The drive bracket of a robot arm is clamped between two fixed ears, and two of these pieces reach back from the bracket to meet them. Measure from the rear face of the bracket's upright plate and from the top of the beam below. Each ear is 16 mm thick and 115 mm high, and has two level slots for M16 screws, centred 39 mm back and 25 and 89 mm up. A rib on top of each ear reaches inward over the piece. A post begins 96 mm back, and the bracket must be able to shift 6 mm either way to set the gear mesh. The ears' inner faces are 200 mm apart, and thin packing fills what welding leaves. At peak drive force each joint must hold 13 kN in the plane of the ear. 80 a year.

The joint has to slide while it is set and hold by friction afterwards, so the piece is a flat plate that lies inside the ear. It carries the threads, and the screws go in from outside where a key can reach.

Two M16 screws at about 80 kN each, with a friction of 0.15, hold 24 kN against the 13 kN. For that preload the plate is 20 mm thick, which gives 1.25 diameters of thread in S235.

It is 88 mm long, which leaves 8 mm to the post, more than the 6 mm of adjustment. Its height of 110 mm stays 5 mm below the top of the ear and the rib there.

The outline is laser-cut with 4 mm corners. The two holes are drilled and tapped, and the plate is then welded to the upright. It is the same for left and right.

The part in FreeCAD (millimetres):

```python
"""Bracket tongue. It stands on the beam, inside an ear of the post.
y runs back from the pinion's axis, and the rear face of the upright lies at y = 176; z = 0 is the top of the beam."""

import FreeCAD as App
import Part
from FreeCAD import Vector

X = Vector(1, 0, 0)


def pm(half, middle=0):
    return middle - half, middle + half


arm_mid_y = 1200
arm_section = 180
arm_skim = 1
arm_y = pm(arm_section / 2 - arm_skim, arm_mid_y)
carriage_t = 30
carriage_back = arm_y[1] + carriage_t
rail45_total = 70
seat_y = carriage_back + rail45_total
bed_t, shoulder = 30, 5
land_y = seat_y - shoulder
beam_y = land_y + bed_t
drive_at_y = 1232
bracket_t = 20
drive_post_y = beam_y + 90
drive_ear_h = 115
mesh_room = 8
upright_y, post_face_y = beam_y - 6 - bracket_t - drive_at_y, drive_post_y - drive_at_y
tongue_ys, tongue_h = (upright_y + bracket_t, post_face_y - mesh_room), drive_ear_h - 5
bracket_screws = [Vector(0, 215, z) for z in pm(32, 57)]

t = bracket_t
hole = 16

plate = Part.makeBox(t, tongue_ys[1] - tongue_ys[0], tongue_h, Vector(-t / 2, tongue_ys[0], 0))
corners = [e for e in plate.Edges if e.BoundBox.XLength > t / 2]
plate = plate.makeFillet(4, corners)
for s in bracket_screws:
    plate = plate.cut(Part.makeCylinder(hole / 2, t, s - X * (t / 2), X))

result = plate
Part.show(result)
```
